Design the finger nut that draws a fibre plug onto its adapter. It must spin freely and stay on the plug. Measure in mm from the plug body's shoulder, which the nut pulls on, positive towards the cable.

- Adapter: M8 x 0.75 external thread, its end at -6.65 when mated.
- Plug body ahead of the shoulder: 7.1 across, with one flat 3.2 from the axis.
- Plug body behind it: 6.2 across, up to a flange at +3.8. The flange is 7.8 across and 0.8 thick.
- Rubber boot behind the flange: 7.9 across.
- Locating key on the plug: its front end is at -8.6. With the nut slid back, at least 1.5 of it must show.

Limits: 12 across, 4 g, nothing ahead of -10.5. Load: 100 N of cable pull. Life: 500 matings by hand, indoors. Quantity: 400,000 a year.

A fine thread that is worked 500 times calls for metal, and a round piece in this quantity for bar work. I use C360 brass, drawn with its 40-tooth straight knurl so that no knurling is needed, then turned, tapped and nickel-plated.

A lip 0.8 thick, bored 6.4, runs on the 6.2 journal and overlaps the shoulder by 0.35 a side away from the flat. Pull shears it by 100 N/(π × 7.1 × 0.8 mm²) = 5.6 MPa. The lip leaves 3.0 of slide before the flange, which bares 1.7 of the key.

The front end is at -9.9, so 3.25 of the 5 mm thread engages. Behind the thread a 7.3 bore clears the body by 0.1 a side and gives the tap 4.9 of room. The skirt is bored 8.3 to pass over flange and boot.

The nut is 10 across the knurl and 9 at its plain nose, and weighs about 3 g.

CAD program (FreeCAD, mm):

```python
"""Coupling nut. z = 0 is the face of the plug's nose, 10.5 ahead of the shoulder; +z runs to the cable."""

import FreeCAD as App
import Part
from FreeCAD import Vector

NUT_THREAD = 8
NUT_THREAD_L = 5
NUT_CORE = 7.3
FLOAT = 3.0
EDGE = 0.15
CHAMFER = 0.3
SHOULDER_Z = 10.5
LIP_L = 0.8
BODY_L = SHOULDER_Z + LIP_L + FLOAT
FLANGE_L = 0.8
BOOT_Z = BODY_L + FLANGE_L
NUT_D, NUT_L, NUT_NOSE_D, NUT_NOSE_L = 10, 14.5, 9, 4.5
TEETH, TOOTH_DEPTH = 40, 0.25  # straight knurl, 0.8 pitch
LIP_BORE, SKIRT_BORE = 6.4, 8.3
NUT_Z = BOOT_Z - NUT_L

grip_z = NUT_Z + NUT_NOSE_L
grip = Part.makeCylinder(NUT_D / 2, BOOT_Z - grip_z, Vector(0, 0, grip_z))
grip = grip.makeChamfer(CHAMFER, [e for e in grip.Edges if isinstance(e.Curve, Part.Circle)])

groove = Part.Face(
    Part.makePolygon(
        [
            Vector(NUT_D / 2 + TOOTH_DEPTH, 0, grip_z),
            Vector(NUT_D / 2, TOOTH_DEPTH, grip_z),
            Vector(NUT_D / 2 - TOOTH_DEPTH, 0, grip_z),
            Vector(NUT_D / 2, -TOOTH_DEPTH, grip_z),
            Vector(NUT_D / 2 + TOOTH_DEPTH, 0, grip_z),
        ]
    )
).extrude(Vector(0, 0, BOOT_Z - grip_z))
knurl = [groove.rotated(Vector(0, 0, 0), Vector(0, 0, 1), i * 360 / TEETH) for i in range(TEETH)]

nose = Part.makeCylinder(NUT_NOSE_D / 2, NUT_NOSE_L, Vector(0, 0, NUT_Z))
nose = nose.makeChamfer(
    EDGE,
    [e for e in nose.Edges if isinstance(e.Curve, Part.Circle) and e.Curve.Center.z < NUT_Z + EDGE],
)

nut = grip.cut(knurl).fuse(nose)
nut = nut.cut(Part.makeCylinder(LIP_BORE / 2, NUT_L, Vector(0, 0, NUT_Z)))
# M8 x 0.75, and its core hole down to the lip
nut = nut.cut(Part.makeCylinder(NUT_CORE / 2, SHOULDER_Z - NUT_Z, Vector(0, 0, NUT_Z)))
nut = nut.cut(Part.makeCylinder(NUT_THREAD / 2, NUT_THREAD_L, Vector(0, 0, NUT_Z)))
# the skirt slides back over the boot
skirt_z = SHOULDER_Z + LIP_L
nut = nut.cut(Part.makeCylinder(SKIRT_BORE / 2, BOOT_Z - skirt_z, Vector(0, 0, skirt_z)))
nut = nut.cut(
    Part.makeCone(SKIRT_BORE / 2, SKIRT_BORE / 2 + EDGE, EDGE, Vector(0, 0, BOOT_Z - EDGE))
)

result = nut.removeSplitter()
Part.show(result)
```
